Fits on the end of a small stepper motor's shaft and drives the first belt of a rotary drive.

1. Belt: 2GT profile, 2 mm pitch, 15 mm wide. It drives a 54-tooth wheel at 3:1.
2. Shaft: a knurled seat of 6.02 mm, with 16 mm free in front of a loose disc, 14 mm across, that guides the belt's rear edge.
3. A disc on the neighbouring wheel guides the belt's front edge.
4. The belt needs 1 mm of play between the two discs.
5. Torque of 0.28 Nm in either direction, with constant reversing, and up to 0.5 Nm in a stall; up to 1,350 rpm. The belt is allowed a pull of 66 N for good.
6. It stays on for the motor's life. 1,000 a year.

The ratio gives 18 teeth, a pitch circle of 11.46 mm. At 0.28 Nm the belt pulls 0.28 Nm / 5.73 mm = 49 N, within its 66 N. The 0.5 Nm of a stall make it 87 N, a third more than it bears for good, so a stall must be brief.

So small a pulley leaves no room for a set screw between the teeth. A plain 6 mm bore is pressed over the knurl instead, which carries the reversing torque without play. About 1.7 mm of metal remains between bore and tooth grooves.

I saw it from 6061 bar with the teeth already in it, and turn the bore and both ends. The teeth run through the whole 16 mm, which is the belt plus its 1 mm of play. Flanges of its own would have to be added, and the two discs already do that work. A chamfer on the front teeth lets the belt slip on, and one at the bore's rear end leads it over the knurl.

The model, in CadQuery:

```python
"""Motor pulley."""

from math import acos, cos, degrees, pi, radians, sin
import cadquery as cq

LEAD_IN = 0.3


class FIRST:
    pitch = 2
    pitch_line = 0.254
    tooth_h = 0.75
    tip_r = 0.555
    flank_r = 1
    root_r = 0.15
    width = 15


MOTOR_TEETH = 18
TOOTH_PLAY = 0.01  # on each flank
BELT_PLAY = 0.5
PULLEY_BORE = 6


def pitch_d(belt, teeth):
    return teeth * belt.pitch / pi


def tip_d(belt, teeth):
    return pitch_d(belt, teeth) - 2 * belt.pitch_line


def polar(radius, angle):
    return radius * cos(radians(angle)), radius * sin(radians(angle))


def beside(place, radius, angle):
    return tuple(a + b for a, b in zip(place, polar(radius, angle)))


WHEEL_W = FIRST.width + BELT_PLAY
MOTOR_PULLEY_W = WHEEL_W + BELT_PLAY


def tooth(belt, play=0):
    """A GT tooth with its root on the y axis, pointing to -x: a round tip, two flanks and two root fillets. With play, its groove."""
    tip, flank, root, drop = belt.tip_r + play, belt.flank_r + play, belt.root_r, belt.tooth_h - belt.tip_r
    lean = degrees(acos(drop / (flank - tip)))
    flank_centre, top = (0, -polar(flank - tip, lean)[1]), degrees(acos(root / (flank + root)))
    root_centre = beside(flank_centre, flank + root, 180 - top)
    half = [
        (0, root_centre[1]),
        beside(root_centre, root, -top / 2),
        beside(root_centre, root, -top),
        beside(flank_centre, flank, 180 - (top + lean) / 2),
        beside(flank_centre, flank, 180 - lean),
    ]
    other = [(x, -y) for x, y in half]
    return (
        cq.Workplane("XY")
        .moveTo(belt.pitch_line, -root_centre[1])
        .lineTo(belt.pitch_line, root_centre[1])
        .lineTo(*half[0])
        .threePointArc(half[1], half[2])
        .threePointArc(half[3], half[4])
        .threePointArc((-drop - tip, 0), other[4])
        .threePointArc(other[3], other[2])
        .threePointArc(other[1], other[0])
        .close()
    )


def grooves(belt, teeth, width, first=0):
    """The grooves of a pulley; the first lies at that angle."""
    groove = tooth(belt, TOOTH_PLAY).extrude(width).val()
    return (
        cq.Workplane("XY")
        .polarArray(tip_d(belt, teeth) / 2, first, 360, teeth)
        .eachpoint(lambda place: groove.moved(place))
    )


tip = tip_d(FIRST, MOTOR_TEETH)
pulley = (
    cq.Workplane("XZ")
    .polyline([
        (PULLEY_BORE / 2, 0),
        (tip / 2 - LEAD_IN, 0),
        (tip / 2, LEAD_IN),
        (tip / 2, MOTOR_PULLEY_W),
        (PULLEY_BORE / 2 + LEAD_IN, MOTOR_PULLEY_W),
        (PULLEY_BORE / 2, MOTOR_PULLEY_W - LEAD_IN),
    ])
    .close()
    .revolve(360, (0, 0, 0), (0, 1, 0))
    .cut(grooves(FIRST, MOTOR_TEETH, MOTOR_PULLEY_W))
)

result = pulley
```
